A small pneumatic slide has a carriage that runs on two parallel posts. The posts also tie an end plate to the cylinder. Design the post; 500 are needed a year.

Distances run along the post from the cylinder's rod face.

- Cylinder end: a counterbore 9 mm in diameter and 7 mm deep, with a 5.5 mm hole behind it. An M5 screw comes through from the rear and ends 0.5 mm below the rod face.
- Plate end: a pocket 10 mm in diameter with its floor at 37 mm, and a countersunk hole for an M5 screw.
- The plate sets the post's position. The bought cylinder's holes are less exact and must be able to settle.
- A PTFE-lined bush of 10 mm bore slides between 1.5 and 31.5 mm, without grease.
- Worst load: 4.9 N m of bending.
- Dry indoor air; low mass is wanted.

The lined bush needs a smooth, rust-free shaft, so the post is 303 stainless, turned from bar and ground to 9.96 mm. It is 44 mm long and seats on the floors of both recesses.

At the cylinder end it steps down to an 8.8 mm spigot in the 9 mm counterbore. That 0.2 mm of play lets the cylinder settle. The spigot is 7.3 mm long, so the shoulder stays 0.3 mm off the rod face and the post seats in one place only. The carriage's bush goes on over this shoulder, where a sharp edge could cut the PTFE lining, so the edge has a 0.3 mm chamfer. This ends 0.6 mm from the rod face, clear of the bush's travel, which starts at 1.5 mm. The plate end keeps the full diameter and fits its pocket closely.

Both ends are tapped M5, 9 mm deep. The 4.2 mm tap drill runs right through, which saves about 2.5 g over two blind holes.

The weakest section is the spigot round its thread, with a modulus of 60 mm³. If the full 4.9 N m reached it, the stress would be 82 MPa, well under 303's yield of about 240.

CAD program (FreeCAD, mm):

```python
"""Guide post."""

import FreeCAD as App
import Part
from FreeCAD import Vector

EDGE = 0.4  # chamfer on the post's plate end
LEAD = 0.3  # chamfers on the spigot's end and on the shoulder, which the lined bush goes on over
TAP_DRILL = {2: 1.6, 3: 2.5, 4: 3.3, 5: 4.2, 6: 5.0}
POST_D = 10
POST_PLAY = 0.04
POST_SEAT = (9, 7)  # counterbores at both ends of the main body
SPIGOT_PLAY, SHOULDER_GAP = 0.2, 0.3  # the main body finds its own place on the posts
POST_POCKET, POST_THREAD, POST_THREAD_DEPTH = 2, 5, 9
END_X = 35


def post_section():
    """z = 0 on the main body's rod face. The spigot seats on the floor of its counterbore."""
    r, spigot, end, foot = (POST_D - POST_PLAY) / 2, (POST_SEAT[0] - SPIGOT_PLAY) / 2, END_X + POST_POCKET, -POST_SEAT[1]
    shoulder = [(spigot, SHOULDER_GAP), (r - LEAD, SHOULDER_GAP), (r, SHOULDER_GAP + LEAD)]
    return [(spigot - LEAD, foot), (spigot, foot + LEAD), *shoulder, (r, end - EDGE), (r - EDGE, end)]


section = post_section()
foot, end = section[0][1], section[-1][1]
bore = TAP_DRILL[POST_THREAD] / 2  # the tap drill goes right through
profile = [(bore, foot), *section, (bore, end), (bore, foot)]
face = Part.Face(Part.makePolygon([Vector(x, 0, z) for x, z in profile]))
post = face.revolve(Vector(0, 0, 0), Vector(0, 0, 1), 360)
for z in (end - POST_THREAD_DEPTH, foot):
    post = post.cut(Part.makeCylinder(POST_THREAD / 2, POST_THREAD_DEPTH, Vector(0, 0, z)))  # the threads, at their full diameter

result = post
Part.show(result)
```
